When a robot vacuum docks, its bin is sucked empty through an opening in the bin's rear wall. While it cleans, that opening must stay shut. The part wanted is the valve, worked by air alone. Positions are from the middle of its seat.

- Seat: a recess in the outside of the wall, 22.8 x 16.4 mm, corner radius 2.4, 1 mm deep.
- Opening in the seat: 20 mm wide and 12 mm high, its centre 0.8 mm below the middle.
- Cleaning: up to 2.5 kPa of suction inside the bin.
- Emptying: up to 27 kPa of suction outside, with room behind the wall to swing out by 60°.
- The bin is lifted out past a foam seal on the wall, so nothing may stand proud.
- Dust, hair and washing water.

A hinge with a pin would collect hair, so the valve is a plain piece of EPDM sheet that bends. It is die-cut to 22 x 15.6 mm with 2 mm corners and drops into the recess with 0.4 mm to spare all round.

It is bonded along its top edge only. The opening sits low in the seat, which leaves 2.6 mm above it for the bond and 1 mm of overlap on the other three sides.

While cleaning, 0.0025 x 20 x 12 = 0.6 N pulls it onto its seat. While emptying, up to 0.027 x 240 = 6.5 N pushes it open.

A 1 mm sheet fills the recess flush, so the bin slides past its seal. It is also stiff enough to bridge 12 mm without being drawn through, and still soft enough to bend.

The part in FreeCAD (millimetres):

```python
"""Bin flap. Bonded along its top edge: the robot's fan pulls it shut and the tower's pulls it open."""

import FreeCAD as App
import Part
from FreeCAD import Vector

FLAP = (22, 15.6)

flap = Part.makeBox(FLAP[0], FLAP[1], 1, Vector(-FLAP[0] / 2, -FLAP[1] / 2, 0))
flap = flap.makeFillet(2, [e for e in flap.Edges if e.BoundBox.ZLength > 0.5])

result = flap
Part.show(result)
```
